- Carries the lower run of a cable chain above a horizontal axis and keeps it straight.
- Datum: the axis housing's left end, and the chain's centre line.
- Supports: four arms, 16 mm wide, each with an M3 thread on the centre line, at 225, 523, 821 and 1,119 mm.
- Chain: 46 mm wide, 0.8 kg. Its fixed end link starts at 47 mm and takes M4 screws at 56 and 70 mm, 16.5 mm either side.
- The chain's bend rolls as far as 1,167 mm.
- Three cables, up to 7 mm thick, rise from below between 14 and 32 mm, within 13 mm of the centre line.
- The rolling bend lays the chain on the floor and lifts it off again, so nothing may stand up under it.
- Damp air, small oil splashes. 30 a year.

The chain needs a smooth floor and two low sides over more than a metre. A U folded from 3.04 mm 5052 gives all three in one piece and is stiff enough to sit on four arms. An extrusion would need its own die for 37 m a year.

It is 58 mm wide outside, so 51.9 inside, which leaves the 46 mm chain about 3 mm on each side above the bends. Between the bends, of 3.2 mm inner radius, the floor is flat for 45.5 mm, so a chain that strays 1 mm sideways rides up one of them by 0.25 mm, which does no harm. The sides are 18 mm high. At 1,232 mm long it runs 65 mm past the furthest point of the bend.

The M3 screws are countersunk, because the chain lies over them. Their holes are drilled after folding, with the four 4.5 mm holes for the end link. A 33 × 36 mm window near the left end lets the cables up, with 4 mm corners so that an edging strip can follow its rim.

The model, in FreeCAD:

```python
"""Chain channel."""

import FreeCAD as App
import Part
from FreeCAD import Vector

CLEARANCE = {3: 3.4, 4: 4.5, 5: 5.5, 6: 6.6, 8: 9.0, 12: 13.5}
SUNK_HEAD = 6.72  # ISO 10642 M3


def grid(xs, ys, zs):
    xs, ys, zs = ([v] if isinstance(v, (int, float)) else v for v in (xs, ys, zs))
    return [Vector(x, y, z) for x in xs for y in ys for z in zs]


def pair(half, about=0):
    return [about - half, about + half]


X_LENGTH = 1170
BRACKET_XS = [-360 + 298 * k for k in range(4)]
CHANNEL_X = -X_LENGTH / 2
CHANNEL_LENGTH = 1232
CHANNEL_WIDTH, CHANNEL_HEIGHT, CHANNEL_T = 58, 18, 3.04
CHANNEL_R = 3.2  # inside the bends
CHAIN_FIXED_X = -538
CHAIN_SCREW = (23, 16.5)
RELIEF_X = 9
CABLE_WINDOW = (7, 40, 36)  # from the channel's end, to, across


def trough(width, bottom, r):
    """A bar along the channel with its two long bottom edges rounded."""
    bar = Part.makeBox(CHANNEL_LENGTH, width, CHANNEL_HEIGHT, Vector(0, -width / 2, bottom))
    edges = [e for e in bar.Edges
             if abs(e.Length - CHANNEL_LENGTH) < 1e-6 and abs(e.CenterOfMass.z - bottom) < 1e-6]
    return bar.makeFillet(r, edges)


def cable_window():
    start, end, across = CABLE_WINDOW
    window = Part.makeBox(end - start, across, CHANNEL_T, Vector(start, -across / 2, 0))
    corners = [e for e in window.Edges if abs(e.Length - CHANNEL_T) < 1e-6]
    return window.makeFillet(4, corners)


CHANNEL_SCREWS = grid([x - CHANNEL_X for x in BRACKET_XS], 0, 0)
CHAIN_HOLES = grid([CHAIN_FIXED_X - CHANNEL_X + x for x in (RELIEF_X, CHAIN_SCREW[0])], pair(CHAIN_SCREW[1]), 0)

channel = trough(CHANNEL_WIDTH, 0, CHANNEL_R + CHANNEL_T)
channel = channel.cut(trough(CHANNEL_WIDTH - 2 * CHANNEL_T, CHANNEL_T, CHANNEL_R))

cutters = [cable_window()]
for p in CHANNEL_SCREWS:
    d = CLEARANCE[3]
    sink = (SUNK_HEAD - d) / 2
    hole = Part.makeCylinder(d / 2, CHANNEL_T, p)
    head = Part.makeCone(d / 2, SUNK_HEAD / 2, sink, p + Vector(0, 0, CHANNEL_T - sink))
    cutters.append(hole.fuse(head))
for p in CHAIN_HOLES:
    cutters.append(Part.makeCylinder(CLEARANCE[4] / 2, CHANNEL_T, p))

result = channel.cut(cutters).removeSplitter()
Part.show(result)
```
